- Connects a toggle clamp's plunger to the sliding bar of a parking brake, and lets the bar yield against a spring when the floor pushes back.
- Heights are above the floor, with the brake foot just touching. The plunger ends at 546.9 mm and has an M8 thread 25 mm deep. The bar's top is at 460 mm, with a 9.7 mm bore 54 mm deep.
- A 3 mm pin crosses the bar 24 mm below its top. It must keep the bar on, yet let it rise 16 mm.
- The spring, 11 mm inside, stands on the bar and bears on a washer and M8 jam nut, 8.4 mm together, under the plunger.
- The foot's height needs adjusting at assembly.
- Loads: 180 N of spring force when free; about 50 N sideways at the plunger.
- Wet floors; 1,000 a year.

One rod can be slide, spring guide and adjuster. I take 9.525 mm bar in 11SMnPb30, which fits the 9.7 mm bore as bought and leaves 0.7 mm a side inside the spring. Only the top is turned down, to an M8 end 28 mm long. About 15 mm of it screws into the plunger; turning the stem moves the foot up or down, and the jam nut locks it.

The stem reaches 34 mm into the bar and 50 mm when the bar has risen fully, still short of the bore's bottom. A slot 19 mm long and 3.6 mm wide is milled through it for the 3 mm pin, which gives exactly 16 mm of travel. Below the slot 8.5 mm of rod remains to hold the bar. The slotted section has about 38 mm², so the 180 N pull stresses it by only 5 MPa. The 50 N sideways counts for more: acting 87 mm above the bar's top, it bends the stem with 4.35 N m. That is 51 MPa in the full rod and at most 118 MPa at the slot, whose section modulus is about 37 mm³ when the slot lies along the push. Cold-drawn 11SMnPb30 yields at about 400 MPa, so it holds. Both ends are chamfered, and the stem is zinc plated.

The model, in CadQuery:

```python
"""Brake stem, upright as fitted: z = 0 is its lower end, 426 mm above the floor."""

import cadquery as cq

CHAMFER = 1
STEM_D = 9.525
STEM_L = 108
STEM_STUD = 28
CROSS_PIN, CROSS_PIN_UP, SLOT_W, FOOT_TRAVEL = 3, 10, 3.6, 16  # the lever takes 11 of the travel on a flat floor

stem = (
    cq.Workplane("XY")
    .circle(STEM_D / 2)
    .extrude(STEM_L)
    .faces(">Z")
    .workplane()
    .circle(8 / 2)  # M8, into the clamp's plunger
    .extrude(STEM_STUD)
    .faces("<Z or >Z")
    .edges()
    .chamfer(CHAMFER)
)

slot = (
    cq.Workplane("XZ")
    .center(0, CROSS_PIN_UP + FOOT_TRAVEL / 2)
    .slot2D(FOOT_TRAVEL + CROSS_PIN, SLOT_W, 90)
    .extrude(STEM_D, both=True)
)

result = stem.cut(slot)
```
